- Body of a quarter-turn air actuator: two opposed 63 mm pistons turn an upright pinion. Air reaches 8 bar.
- Origin: where cylinder (x) and pinion (z) axes cross.
- Piston heads: outer faces travel to x = ±58.4, plus 1.3 for adjustment.
- End caps: four M6 screws each, at y ±26.5, z ±29.
- Pinion: enters from below. Its bearing and seal run in a 30 mm bore, z -44 to -26. Above, a thrust face at z = 32 and a bronze bush, 17 mm outside and 7 long, loaded with 5.4 kN.
- Stop cam: 38 mm across, top at z = 30.3. It meets two M6 screws from the side at x ±9.5, z = 26, with up to 6.3 kN on one.
- Base at z = -44: ISO 5211 F05. Top at z = 43.5: VDI/VDE 3845, 80 x 30.
- Side: VDI/VDE 3845 air pad with G1/4 ports. One feeds the middle, the other both ends, without outside pipes.
- Splashed, 0 to 50 °C.
- 6,000 a year.

Cylinder, air pad and flat mounting faces all run the same way, so one extruded 6063 section gives them, and the air gallery with them. It is sawn to 120 mm, which keeps the piston heads inside at full stroke. The bore is finished to 63 mm and hard anodised, because the pistons slide in it.

- **Gallery:** 3.5 mm across, 1.7 mm from the cylinder. A cross drilling joins it to one port; another joins the second port to the middle.
- **Cam recess:** 40 mm across, up to z = 32. At 19 mm from the axis the plain cylinder is only 25.1 mm high, so the cam would hit it.
- **Roof:** 11.5 mm thick above the recess, enough for the bush, an O-ring and washer spigots. The bush presses on it with 5,400 / (17 × 7) = 45 MPa.
- **Stop screws:** about 17 mm of thread each, so 6,300 / (π × 6 × 17) = 20 MPa in shear.
- **Cylinder mouths:** bevelled, so the piston seals enter uncut.

CAD program (FreeCAD, mm):

```python
"""Housing."""

import math
import FreeCAD as App
import Part
from FreeCAD import Vector

X, Y, Z = Vector(1, 0, 0), Vector(0, 1, 0), Vector(0, 0, 1)
SIDES = (-1, 1)
G14 = 13.157  # ISO 228 G1/4 air ports
LEAD_IN = (0.4, 0.7)  # 30 degrees at the mouth of a bore that O-rings enter
THREADS = {3: (0.5, 2.5), 5: (0.8, 4.2), 6: (1, 5), G14: (1.337, 11.8)}  # pitch, tap drill
F05 = [(25 * math.cos(a), 25 * math.sin(a)) for a in map(math.radians, range(45, 360, 90))]  # ISO 5211 F05
BORE, HALF_L, UNDER, ROOF, SIDE, PAD = 63, 60, -44, 43.5, 36, -47
SECTION = [(-33, UNDER, 2), (33, UNDER, 2), (33, -39.5, 1), (SIDE, -38, 2), (SIDE, 36, 2), (23, 36, 1.5), (22, ROOF, 2), (-22, ROOF, 2),
           (-23, 36, 1.5), (-SIDE, 36, 2), (-SIDE, 8.5, 4), (PAD, 6, 2), (PAD, -38, 2), (-34, -39, 1)]  # y, z, corner radius
NAMUR_X, NAMUR_Z, PAD_Z = 12, 16, -16  # VDI/VDE 3845 air pad, 24 x 32
GALLERY, GALLERY_D = (-29, -19.5), 3.5  # leads air to both ends
CAP_SCREWS = [(s * 26.5, t * 29) for s in SIDES for t in SIDES]
STOP_X = 9.5
STOP_Z = 26
STOP_SEAL = (8.5, 1.4)  # its ring is a tenth larger than the room round the thread, and so is forced to the root
BEARING_D = 30
CAM_R = 19
CAM_ROOM_D = 2 * CAM_R + 2
CAM_ROOM_H = 8
CEILING = 32
UPPER_D = 17
HOUSING_HOLES = [  # places, along, d, depth, thread
    # cap screws
    *[([(s * HALF_L, y, z) for y, z in CAP_SCREWS], X * -s, 6, 16, 13.5) for s in SIDES],
    # lower bearing seat
    ([(0, 0, UNDER)], Z, BEARING_D, 18),
    # thrust face
    ([(0, 0, UNDER)], Z, BEARING_D - 0.5, CEILING - UNDER),
    # upper bearing seat
    ([(0, 0, UNDER)], Z, UPPER_D, ROOF - UNDER + 2),
    # F05 threads
    ([(x, y, UNDER) for x, y in F05], Z, 6, 13, 11),
    # VDI/VDE 3845 threads 80 x 30
    ([(s * 40, t * 15, ROOF) for s in SIDES for t in SIDES], -Z, 5, 10, 8),
    # air ports
    ([(s * NAMUR_X, PAD, PAD_Z) for s in SIDES], Y, G14, 14.5, 12.5),
    # feed to the middle
    ([(-NAMUR_X, PAD, PAD_Z + 3)], Y, GALLERY_D, 21),
    # feed to the gallery
    ([(NAMUR_X, PAD, GALLERY[1])], Y, GALLERY_D - 0.2, GALLERY[0] - PAD),
    # NAMUR threads
    ([(s * NAMUR_X, PAD, PAD_Z + t * NAMUR_Z) for s in SIDES for t in SIDES], Y, 5, 11, 9.5),
    # stop screw seal seats
    ([(s * STOP_X, -SIDE, STOP_Z) for s in SIDES], Y, *STOP_SEAL),
    # stop screw threads
    ([(s * STOP_X, -SIDE, STOP_Z) for s in SIDES], Y, 6, 28, 26),
]


def drill(body, places, along, d, depth, thread=0):
    for p in places:
        body = body.cut(Part.makeCylinder((THREADS[d][1] if thread else d) / 2, depth, Vector(*p), along))
        if thread:
            body = body.cut(Part.makeCylinder(d / 2, thread, Vector(*p), along))
    return body


def lead_in(d, mouth, inward):
    wide, deep = LEAD_IN
    return Part.makeCone(d / 2 + wide, d / 2, deep, Vector(*mouth), inward)


def housing_section(x):
    corners = [Vector(x, y, z) for y, z, radius in SECTION]
    arcs = []
    for i, (y, z, radius) in enumerate(SECTION):
        corner = corners[i]
        back = (corners[i - 1] - corner).normalize()
        ahead = (corners[(i + 1) % len(corners)] - corner).normalize()
        half = back.getAngle(ahead) / 2
        reach = radius / math.tan(half)
        middle = (back + ahead).normalize() * (radius / math.sin(half) - radius)
        arcs.append((corner + back * reach, corner + middle, corner + ahead * reach))
    edges = []
    for i, (start, middle, end) in enumerate(arcs):
        edges.append(Part.Arc(start, middle, end).toShape())
        edges.append(Part.LineSegment(end, arcs[(i + 1) % len(arcs)][0]).toShape())
    return Part.Face(Part.Wire(edges))


housing = housing_section(-HALF_L).extrude(X * (2 * HALF_L))
housing = housing.cut(Part.makeCylinder(BORE / 2, 2 * HALF_L, Vector(-HALF_L, 0, 0), X))
housing = housing.cut(Part.makeCylinder(GALLERY_D / 2, 2 * HALF_L, Vector(-HALF_L, *GALLERY), X))
for hole in HOUSING_HOLES:
    housing = drill(housing, *hole)
for s in SIDES:
    housing = housing.cut(lead_in(BORE, (s * HALF_L, 0, 0), X * -s))
housing = housing.cut(lead_in(BEARING_D, (0, 0, UNDER), Z))
housing = housing.cut(lead_in(UPPER_D, (0, 0, ROOF), -Z))
housing = housing.cut(Part.makeCylinder(CAM_ROOM_D / 2, CAM_ROOM_H, Vector(0, 0, CEILING - CAM_ROOM_H)))

result = housing.removeSplitter()
Part.show(result)
```
